A sensor tag of 15 g rides on a robot's shoulder joint. Its carrier is one half of a split clamp, and this part is the other half. The casting can't be drilled.

Datum: the joint's axis is z. The halves part at x = 0, and this one lies at x < 0.

- Casting: 122 mm in diameter, from z = 12.5 upward.
- A fixed rubber band, 121.6 mm in diameter once stretched into its groove, lies at z = 0 to 12. The clamp turns round it and must not touch it. Stay above z = 0.
- The casting has a side branch, 120 mm in diameter, that leaves toward 221° from +x. Its axis is at z = 76, with a 10 mm fillet at its root.
- The carrier has M4 screws parallel to x, at y = ±76 and z = 16.
- The joint turns at 180°/s; the clamp must not creep.
- Indoors, 100 a year.

The load is tiny and the shape is awkward, so I print it in PETG with the joint's axis upright. The clamping tension then runs along the layers instead of pulling them apart.

The half ring is 21 mm tall. Only its top 8.5 mm, which is 6 mm thick, grips the casting. The rest passes over the rubber band. A plain bore would leave only 0.2 mm of air there, which the tolerances of print and rubber can use up. So the bore opens to 124 mm in diameter from z = 0 to 12.5, which gives 1.2 mm of air. The carrier passes over the same band, so I ask its designer to open its bore to the same diameter and height before the clamp is made.

Where the branch leaves, the ring would hit the fillet. Over 80° of arc it is therefore only 11 mm tall and holds nothing there. It just links the two gripping parts.

This link carries the pull of the screw beside it, which flattens its arc. If it were only 6 mm thick, 100 N would bend it inward by about 1 mm, and a tight screw would lay it on the band. So the lowest 11 mm of this half reach out to 156 mm in diameter, which makes the link 16 mm thick. With the screws tightened to 0.2 N·m, about 250 N each, it bends in by about 0.3 mm and keeps 0.9 mm of air. An M4 nut on the ear clears the top of this thick part by 1 mm.

The bore matches the casting to 0.02 mm. This half stops 0.8 mm short of the parting plane, so the screws close on the casting before the halves can meet. The ears are 8.2 mm thick and reach to y = ±83, with 4.5 mm holes for the M4 screws.

The part in CadQuery (millimetres):

```python
"""Collar half."""

from math import cos, radians, sin
import cadquery as cq

PRESS = 0.02
TAG_ANGLE = 139
CLEARANCE = {2: 2.4, 2.5: 2.9, 3: 3.4, 4: 4.5, 5: 5.5, 6: 6.6, 8: 9, 10: 11}


def polar(r, angle):
    return (r * cos(radians(angle)), r * sin(radians(angle)))


def both(size):
    return (-size, size)


COLLAR, COLLAR_NECK, COLLAR_WALL, COLLAR_EAR, COLLAR_GAP = 21, 11, 6, 76, 0.8
COLLAR_LINK_R, BAND_ROOM_R, BAND_ROOM_TOP = 78, 62, 12.5

r = 61
ears = (
    cq.Workplane("XY")
    .box(18, 2 * (COLLAR_EAR + 7), COLLAR, centered=(True, True, False))
    .edges("|Z").fillet(2)
)
link = cq.Workplane("XY").circle(COLLAR_LINK_R).extrude(COLLAR_NECK)  # keeps the link under the branch stiff, and so off the band
branch_room = (  # room for the branch
    cq.Workplane("XY", origin=(0, 0, COLLAR_NECK))
    .polyline([(0, 0), *(polar(2 * r, a - TAG_ANGLE) for a in (-40, 0, 40))])
    .close()
    .extrude(COLLAR - COLLAR_NECK)
)
bore = cq.Workplane("XY").circle(r - PRESS).extrude(COLLAR)
band_room = cq.Workplane("XY").circle(BAND_ROOM_R).extrude(BAND_ROOM_TOP)  # room for the rubber band, up to the casting's mouth
ear_holes = (
    cq.Workplane("YZ", origin=(-9, 0, 0))
    .pushPoints([(y, COLLAR - 5) for y in both(COLLAR_EAR)])
    .circle(CLEARANCE[4] / 2)
    .extrude(18)
)
other_half = cq.Workplane("YZ", origin=(-COLLAR_GAP, 0, 0)).rect(200, 200).extrude(100)

result = (
    cq.Workplane("XY")
    .circle(r + COLLAR_WALL)
    .extrude(COLLAR)
    .union(ears)
    .union(link)
    .cut(branch_room)
    .cut(bore)
    .cut(band_room)
    .cut(ear_holes)
    .cut(other_half)
)
```
